Background: the load plate of a lifting robot is a 5 mm aluminium 5052 sheet on three posts, with a skirt round its edge. Two ribs across its width, crossing two lengthwise ones, keep it flat. This is the crosswise rib.

- It lies against the plate's underside, between skirt faces 396 mm apart.
- The lengthwise ribs stand 60 mm either side of the middle. They are 5 mm thick and 16 mm deep, lie against the plate too, and are notched 8.1 mm deep from below, 5.25 mm wide.
- They are fitted first; this one comes up from below.
- Bending moment where the ribs cross: up to 34 N m, shared with the plate.
- It must not show below the skirt, which ends 19 mm under the plate.
- It is joined permanently to the plate, which is then painted.
- 400 a year.

To weld to the plate without mixing alloys, the rib is the same 5052-H32, laser cut from 5 mm sheet and set on edge.

It is 395.5 mm long, which leaves 0.25 mm at each skirt face, and 16 mm deep, so it ends 3 mm above the skirt's lower edge.

The lengthwise ribs are open from below, so this one is notched from the top: 5.25 mm wide and 8.1 mm deep at ±60 mm. It slides up into them and both lie against the plate.

The notch is the weak spot. Only 7.9 x 5 mm of rib is left there, its middle 14.6 mm below the plate's. The moment becomes 34 N m/14.6 mm = 2,330 N in that strip, or about 59 MPa. That is close to the 65 MPa at which 5052 can yield where welding has softened it, so the welds should stay clear of the notch.

The part in build123d (millimetres):

```python
"""Cross rib, drawn lying flat: +y is up, and y = 0 lies against the plate."""

from build123d import *

TAB_PLAY = 0.25
PLATE_W = 400
PLATE_T = 5
SKIRT_T = 2
RIB_H = 16
RIB_X = 60
length = PLATE_W
crossing = RIB_X
notch_y = 0

with BuildPart() as strip:
    with BuildSketch():
        Rectangle(length - 2 * SKIRT_T - 0.5, RIB_H, align=(Align.CENTER, Align.MAX))
        with Locations((crossing, notch_y), (-crossing, notch_y)):
            Rectangle(PLATE_T + TAB_PLAY, RIB_H + TAB_PLAY, mode=Mode.SUBTRACT)
    extrude(amount=PLATE_T / 2, both=True)

result = strip.part
```
